- Anchors the base of the hydraulic cylinder that swings a stump grinder's turntable.
- Datum: the cylinder's pin axis, upright; x rearward, y toward the frame.
- The frame's flat outer wall lies at y = 29 mm and runs rearward from x = 2 mm.
- The cylinder's clevis comes from the front and rocks about 7 degrees either way. Its gap is 16 mm high and 37 mm deep from the pin; its jaws are 40 mm wide.
- The 20 mm pin turns in a bronze bush, 25 mm outside and 15 mm long, which needs grease from outside.
- The cylinder pushes with 16.3 kN and pulls with 12.3 kN.
- Outdoors, among soil and chips.
- 300 a year.

A level plate that fills the clevis is the shortest path from pin to wall. I take 15 mm S355, laser-cut: it matches the bush and leaves 0.5 mm above and below in the 16 mm gap.

The eye reaches 24 mm from the pin, 13 mm short of the clevis's throat, and leaves 11.5 mm of wall round the bush. The bush's hole is reamed. An M6 grease nipple is tapped into the outer edge, where a gun reaches it.

The foot starts 4 mm behind the pin and trails rearward, out of the clevis's way, for 91 mm along the wall, where it is welded. The full push acts 29 mm from the wall: 16,300 x 29 = 473 N m. Rocked 7 degrees, the push also draws the eye from the wall with 2.0 kN. The foot's last 43 mm is a tongue only 6 to 10 mm deep, which carries little, so I count the first 48 mm. The 2.0 kN acts 28 mm ahead of their middle and adds 56 N m. Over a section of 15 x 48 mm the 529 N m bends the plate with 92 MPa, about a quarter of the steel's yield of 355 MPa. Rounded corners of about 20 mm lead the eye into the foot.

The model, in CadQuery:

```python
"""Swing lug. The origin is on the turntable's axis, level with the plate's underside; the pin's axis stands at SWING_ANCHOR, and x and y run as in the brief."""

import cadquery as cq

FRAME_HALF = 176
BASE_T = 15
SWING_ANCHOR = (358, -205)
SWING_BUSH_D = 25
SWING_EYE_R = 24


def swing_grease(eye):
    """The nipple's place on the edge of a plate, beside the bush of the swing cylinder's pin."""
    return cq.Workplane("XZ", origin=(eye[0], eye[1] - SWING_EYE_R, BASE_T / 2))


(x, y), r = SWING_ANCHOR, SWING_EYE_R
p = (
    cq.Workplane("XY")
    .polyline([
        (x - r, y - r),
        (x + 18, y - r),
        (x + 52, -FRAME_HALF - 10),
        (x + 95, -FRAME_HALF - 6),
        (x + 95, -FRAME_HALF),
        (x + 4, -FRAME_HALF),
        (x - r, y + r),
    ])
    .close()
    .moveTo(x, y)
    .circle(SWING_BUSH_D / 2)
    .extrude(BASE_T)
)
p = p.edges("|Z and <Y").fillet(20)
p = p.edges(cq.selectors.NearestToPointSelector((x + 52, -FRAME_HALF - 10, BASE_T / 2))).fillet(20)
p = p.edges(cq.selectors.NearestToPointSelector((x - r, y + r, BASE_T / 2))).fillet(22)
p = p.cut(swing_grease(SWING_ANCHOR).circle(6 / 2).extrude(-r))

result = p
```
